Background: a washing brush has foam vanes, each looped round a loose rod that lies along the roller. A disc at each end must keep the rods in and hold the foam's root from spreading sideways.

From the roller's axis:
- Twelve rods of 8 mm lie on a 76 mm circle.
- The disc sits on a steel rim of 128 mm diameter and 6 mm thickness, with four M6 threads on a 110 mm circle.
- The roller's tube, 60 mm in diameter, passes through the disc.
- The foam reaches out to 200 mm.
- The glass comes as near as 155 mm. Stay at least 30 mm away from it.
- The disc turns in water and detergent, and must come off to change the foam. 40 a year.

Foam rubs on this disc and water never leaves it, so I take acetal: smooth, and without rust or swelling to speak of. A flat ring is all the job needs, cut by laser from 8 mm sheet.

The outside diameter is a compromise. A bigger disc would back more of the foam, but nothing firm may come within 30 mm of the glass. At 220 mm the disc's edge keeps 45 mm away and still backs the foam out to 110 mm from the axis.

The 62 mm centre hole clears the tube by 1 mm all round. The rods' inner edges lie at a radius of 34 mm, so the ring covers every rod end completely. Four 6.6 mm holes on the 110 mm circle take M6 screws into the rim. Taking out these four frees the disc, and the rods slide out.

The model, in CadQuery:

```python
"""Brush disc."""

import cadquery as cq

CLEAR = {4: 4.5, 5: 5.5, 6: 6.6, 8: 9, 10: 11, 12: 13.5}  # ISO 273, medium
CORE_D = 60
DISC_D, DISC_T, DISC_SCREW_CIRCLE, DISC_SCREWS = 220, 8, 110, 4  # the discs stay off the glass at the deepest setting

disc = (
    cq.Workplane("XY")
    .circle(DISC_D / 2)
    .circle(CORE_D / 2 + 1)
    .polarArray(DISC_SCREW_CIRCLE / 2, 45, 360, DISC_SCREWS)
    .circle(CLEAR[6] / 2)
    .extrude(DISC_T)
)

result = disc
```
